Lid of a desk figure's round body, and the floor that its head stands on. Measured from the centre of the seam with the shell below, the shell's rim is 60 mm in radius, with a pilot bore of 57.9 mm radius and 3 mm depth, an 8 mm wide key at the back of that bore, and M3 threads level with the seam at 52.5 mm radius, at -113 and 80 degrees, counted from the figure's left, with its back at 90. The head's rim, 45.2 to 47.3 mm in radius with an 8.6 mm notch at the back, stands about 10 mm above the seam, and an M3 screw in a 7 mm pillar on the axis pulls it down. A connector plug 6.4 x 4 mm must drop through from the head, and its two 1.2 mm leads need holding against a pull. A hand may lean on the head with 100 N. Indoor use; 50 a year.

If the rim takes all 100 N, 12 mm inside the skirt, that is 0.35 N per mm, and 0.35 x 12 / (1.8² / 6) = 8 MPa in a 1.8 mm top, little for nylon. The pillar's share needs testing. The head stands in a 0.7 mm groove, so a rib of the same height runs under it and keeps the full thickness below the groove's floor. The rib reaches only 0.4 mm past the groove's outer edge, so 1.17 mm is left there from corner to corner, and the same load gives 0.35 x 12 / (1.17² / 6) = 18 MPa, still under half of the 45 MPa or so that sintered PA12 bears.

PA12 is sintered top face down and painted; a mould would not pay at 50 a year. A 1.3 mm lip pilots in the shell with 0.3 mm of play. Its notch fits the shell's key, and the screws are not opposite each other, so the deck goes on one way only. Sleeves of 7 mm carry the screws' pull straight down to the seam.

The plug passes a 9 mm hole with chamfered mouths. Beside it hangs a 3 mm peg with a cross bar, to which the leads are tied.

CAD program (OpenSCAD, mm):

```openscad
// Deck. Its origin lies in the seam.

$fn = 96;
FINE = 360;  // facets of the large radii
eps = 0.01;

WALL = 1.8;  // of head, deck and lower shell
SLIP = 0.3;  // play at each side of a sintered fit
SNUG = 0.2;  // by which the peg's bar is wider than the peg
LEAD_IN = 0.4;
M3_HOLE = 3.4;
BODY_R = 60;
SEAM_BREAK = 0.3;
TOP_FILLET = 0.5;
SKIRT_H = 10;
// the deck's lip pilots it in the shell
LIP_R = 57.6;
LIP_T = 1.3;
LIP_H = 2.5;
DECK_SCREW_R = 52.5;
DECK_BOSS_D = 7;
DECK_SCREW_ANGLES = [-113, 80];  // not opposite, so that they fit one way only
HEAD_R = 47;
BAND_PROUD = 0.3;
// the rim stands in a groove of the deck and is clocked by a key
GROOVE_DEPTH = 0.7;
KEY_W = 8;
WIRE_HOLE_D = 9;
WIRE_HOLE_X = 22;
PEG_D = 3;
PEG_L = 5.2;
PEG_BAR = 7;
PEG_X = WIRE_HOLE_X + (WIRE_HOLE_D + PEG_D) / 2 + LEAD_IN + SLIP;

DECK_SCREWS = [for (a = DECK_SCREW_ANGLES) DECK_SCREW_R * [cos(a), sin(a)]];

under = SKIRT_H - WALL;
bore = BODY_R - WALL;
neck = LIP_R - LIP_T;

// Chamfers the mouth of a hole in the face z = 0
module lead_in(d) {
    translate([0, 0, -LEAD_IN - 0.1])
        cylinder(r1 = d / 2 - 0.1, r2 = d / 2 + LEAD_IN + eps, h = LEAD_IN + 0.1 + eps);
}

module ring(outer, inner) {
    difference() {
        circle(outer, $fn = FINE);
        circle(inner, $fn = FINE);
    }
}

module shell() {
    rotate_extrude($fn = FINE)
        polygon(concat(
            [[0, SKIRT_H]],
            [for (a = [90:-7.5:0])
                [BODY_R - TOP_FILLET + TOP_FILLET * cos(a), SKIRT_H - TOP_FILLET + TOP_FILLET * sin(a)]],
            [[BODY_R, SEAM_BREAK], [BODY_R - SEAM_BREAK, 0], [LIP_R, 0],
             [LIP_R, LEAD_IN - LIP_H], [LIP_R - LEAD_IN, -LIP_H],
             [neck, -LIP_H], [neck, 1], [bore, 2 + bore - neck], [bore, under], [0, under]]
        ));
}

module peg() {
    translate([PEG_X, 0, under - PEG_L]) {
        translate([0, 0, -eps])
            cylinder(d = PEG_D, h = PEG_L + 2 * eps);
        // its bar keeps the tie on
        translate([-(PEG_D + SNUG) / 2, -PEG_BAR / 2, -WALL])
            cube([PEG_D + SNUG, PEG_BAR, WALL]);
    }
}

module deck() {
    difference() {
        union() {
            difference() {
                shell();
                // groove for the head's rim, broken by the key
                translate([0, 0, SKIRT_H - GROOVE_DEPTH])
                    linear_extrude(GROOVE_DEPTH + eps)
                        difference() {
                            ring(HEAD_R + BAND_PROUD + SLIP, HEAD_R - WALL - SLIP);
                            translate([0, HEAD_R])
                                square([KEY_W, 4 * WALL], center = true);
                        }
            }
            // rib under the groove
            translate([0, 0, under - GROOVE_DEPTH])
                linear_extrude(GROOVE_DEPTH + eps)
                    ring(HEAD_R + 1, HEAD_R - WALL - 1);
            // sleeves down to the shell's bosses
            for (p = DECK_SCREWS)
                translate(p)
                    cylinder(d = DECK_BOSS_D, h = under + eps);
        }

        for (p = concat([[0, 0]], DECK_SCREWS))
            translate([p[0], p[1], -eps])
                cylinder(d = M3_HOLE, h = SKIRT_H + 2 * eps);

        // notch in the lip for the shell's key
        translate([-KEY_W / 2 - SLIP, LIP_R - 2 * LIP_T, -(LIP_H + eps)])
            cube([KEY_W + 2 * SLIP, 4 * LIP_T, LIP_H + eps]);

        translate([WIRE_HOLE_X, 0, 0]) {
            translate([0, 0, under - eps])
                cylinder(d = WIRE_HOLE_D, h = WALL + 2 * eps);
            translate([0, 0, SKIRT_H])
                lead_in(WIRE_HOLE_D);
            translate([0, 0, under])
                rotate([180, 0, 0])
                    lead_in(WIRE_HOLE_D);
        }
    }
    peg();
}

deck();
```
